In a small linear guide, a row of four steel balls rolls between a finger and a channel wall. The cage keeps the balls apart and holds them while the row is fitted.

- Balls: 3 mm. The outer two should stand about 11.7 mm apart, centre to centre, to carry tipping loads.
- The gap between finger and wall is 0.9 mm, centred on the balls.
- Both sides have a race along the balls. At the gap's faces each race is 2.9 mm wide.
- The row has 17.8 mm between two end plates and must be free to roll 1.5 mm.
- Across the row, the channel's floor lies 2.9 mm from the ball centres. On the other side the channel is open, and its wall ends 2.2 mm from them.
- The balls carry the load; the cage only travels with them, in lithium grease, at -10 to 60 °C.
- A filled cage must not drop its balls when handled.

Yearly quantity: 12,000.

With 12,000 a year and hardly any load, an injection moulded cage in PA6 is the natural choice. The nylon is springy enough for the balls to snap in, and it runs well in grease.

The strip is 0.7 mm thick, which leaves 0.1 mm on each side of the gap. That is too thin to hold a 3 mm ball, so a rib 2 mm wide and 1.3 mm thick runs along the middle, inside the races. There the pocket's lips stand 1.41 mm from its axis, 0.09 mm less than the ball's radius.

Lips on both faces would be undercut. So each pocket has them above in one half and below in the other, and two half pins from opposite mould sides form it. The pins shut on each other at 5°, so they do not scrape.

The length is 16 mm, which leaves 1.8 mm for the 1.5 mm roll. The pitch of 3.9 mm leaves 0.8 mm between pockets.

The part in build123d (millimetres):

```python
"""Ball cage."""

from build123d import *

BALLS = 4
BALL_PITCH = 3.9
CAGE_L, CAGE_H, CAGE_T, CAGE_HOLE = 16, 4.4, 0.7, 3.1
CAGE_RIB_W, CAGE_RIB_T = 2, 1.3  # in this rib the round pockets close to 0.94 ball diameters, so the balls snap in
CAGE_SPLIT = 5  # each pocket has lips above in one half and below in the other; the halves meet at this angle
CAGE_HOLES = [(k - (BALLS - 1) / 2) * BALL_PITCH for k in range(BALLS)]
STOPPER_R = 0.4


def cage_form():
    """A strip that runs between finger and guide, with a rib that lies in the races."""
    with BuildPart() as form:
        with BuildSketch():
            RectangleRounded(CAGE_L, CAGE_H, STOPPER_R)
        extrude(amount=CAGE_T / 2, both=True)
        Box(CAGE_L, CAGE_RIB_W, CAGE_RIB_T)
    return form.part


def half_pockets():
    """One half of each ball pocket, open below and with lips above; the other half is the same, turned over."""
    with BuildPart() as pockets:
        with Locations(*[(x, 0) for x in CAGE_HOLES]):
            Sphere(CAGE_HOLE / 2, arc_size1=0, align=(Align.CENTER, Align.CENTER, Align.MIN))
            Cylinder(CAGE_HOLE / 2, CAGE_RIB_T, align=(Align.CENTER, Align.CENTER, Align.MAX))
        split(bisect_by=Plane.ZX.rotated((-CAGE_SPLIT, 0, 0)))
    return pockets.part


with BuildPart() as cage:
    add(cage_form())
    for turn in (0, 180):
        add(half_pockets(), rotation=(turn, 0, 0), mode=Mode.SUBTRACT)

result = cage.part
```
